A small open tank on a rover's deck needs its two side walls, ten a year. Both are the same. Measure from the deck's top, at the middle of the wall's length.

The tank's end walls are acrylic, 83 mm high, with inner faces 29 mm to each side. Their edges have notches 10.2 mm high and 5 mm deep, centred 41.5 mm up. The acrylic floor is 5 mm thick and lies on the deck. It stops at this wall's inner face, except for a tab 10 mm wide at the middle that reaches 5 mm further out. The deck is 4 mm thick, with two slots of 8.2 x 5.2 mm at 17 mm to each side.

The liquid is water or dilute pesticide, normally 36 mm deep and at most 73. People must be able to see its level. It must not leak when the rover jolts.

Cast acrylic shows the level and bonds to the other walls with the same cement. Laser cutting gives the whole outline at once. The cut edges are annealed at 80 °C before cementing.

Strength is no issue: 73 mm of water bends a 58 mm span with less than 0.1 MPa. The 5 mm thickness is there for the joints. It fills the notches flush, fits the deck's slots and gives the cement a broad edge. Cast sheet sold as 5 mm can be up to 0.9 mm thicker or thinner, and the slots are only 5.2 mm wide, so measure the sheet and cut from one of 4.8 to 5.1 mm.

The wall is 58 mm long between the end walls. A tab 10 mm high at each end enters their notches. A 10.2 mm notch in the bottom edge takes the floor's tab, and the top edge has the same notch. The 0.2 mm of play is filled by two-part cement, which seals it.

Two pegs, 8 mm wide and 3.5 mm long, locate the tank in the 4 mm deck without standing out below.

The part in build123d (millimetres):

```python
"""Tank side. Origin: the middle of one face, 41.5 above the deck's top; y points up, z through the thickness."""

from build123d import *

TANK_L = 68
TANK_H = 83
TANK_T = 5
FINGER_W = 10
FINGER_PLAY = 0.2
PEG_X, PEG_W, PEG_L = 17, 8, 3.5  # locate the tank on the deck
TANK_IN_L = TANK_L - 2 * TANK_T

with BuildPart() as wall:
    with BuildSketch():
        Rectangle(TANK_IN_L, TANK_H)
        Rectangle(TANK_L, FINGER_W)
        with GridLocations(0, TANK_H, 1, 2):
            Rectangle(FINGER_W + FINGER_PLAY, 2 * TANK_T, mode=Mode.SUBTRACT)
        with Locations((-PEG_X, -TANK_H / 2), (PEG_X, -TANK_H / 2)):
            Rectangle(PEG_W, 2 * PEG_L)
    extrude(amount=TANK_T)

result = wall.part
```
